Two people lift a water cannon off its vehicle by two hand grips on its pipe. You design what holds one grip.

The pipe is aluminium, 72 mm across, and its axis is the datum. The grip lies parallel to it, 70 mm above. It is 32 mm thick and 100 mm long, and ends in an M12 stud 12 mm long; the whole grip stands out to one side of your piece. On that side the pipe begins to bend away from the grip, which leaves about 30 mm for fingers under the grip's middle. Hands pull upwards at the grip's middle, and we allow 600 N there.

The piece stays on the pipe for good. It gets wet and sooty, and gloves brush against it. 120 a year.

With the grip standing out to one side, 600 N acts 56 mm from the lug's middle and bends it sideways with 33.6 N m. That decides the thickness.

I cut the lug from 12 mm 6061-T6 plate by laser. At its waist, about 30 mm wide, the bending stress is 47 MPa. At the foot it widens to 37 mm and sees 38 MPa. The waist is only 10 mm above the pipe, so welding softens the metal at both, to a yield strength of 80 to 110 MPa depending on the filler. Even at 80 MPa the waist holds, with a factor of 1.7. The 12 mm also takes the whole length of the grip's stud, so the thread is tapped straight through and no nut is needed.

The foot is cut to the pipe's 36 mm radius and sits on it for welding. As the pipe's bend begins there, a gap of up to 1 mm opens at the foot's edge on the grip's side, and the weld fills it. The head is a 38 mm disc round the thread, slightly larger than the grip. Tumbling takes the sharp edges off before painting.

The part in CadQuery (millimetres):

```python
"""Grip lug. The pipe's axis runs along z through the origin, and y is up."""

import cadquery as cq

LOOP_D = 72
GRIP_LUG_T = 12
GRIP_RISE = 70

lug = (
    cq.Workplane("XY")
    .polyline([(-21, 20), (21, 20), (15, 46), (17, GRIP_RISE), (-17, GRIP_RISE), (-15, 46)])
    .close()
    .extrude(GRIP_LUG_T)
    .edges("|Z")
    .filter(lambda e: abs(e.Center().y - 46) < 1)
    .fillet(20)
)
lug = lug.union(cq.Workplane("XY").center(0, GRIP_RISE).circle(19).extrude(GRIP_LUG_T))
lug = lug.cut(cq.Workplane("XY").circle(LOOP_D / 2).extrude(GRIP_LUG_T))
lug = lug.faces(">Z").workplane(origin=(0, GRIP_RISE, GRIP_LUG_T)).hole(12)

result = lug
```
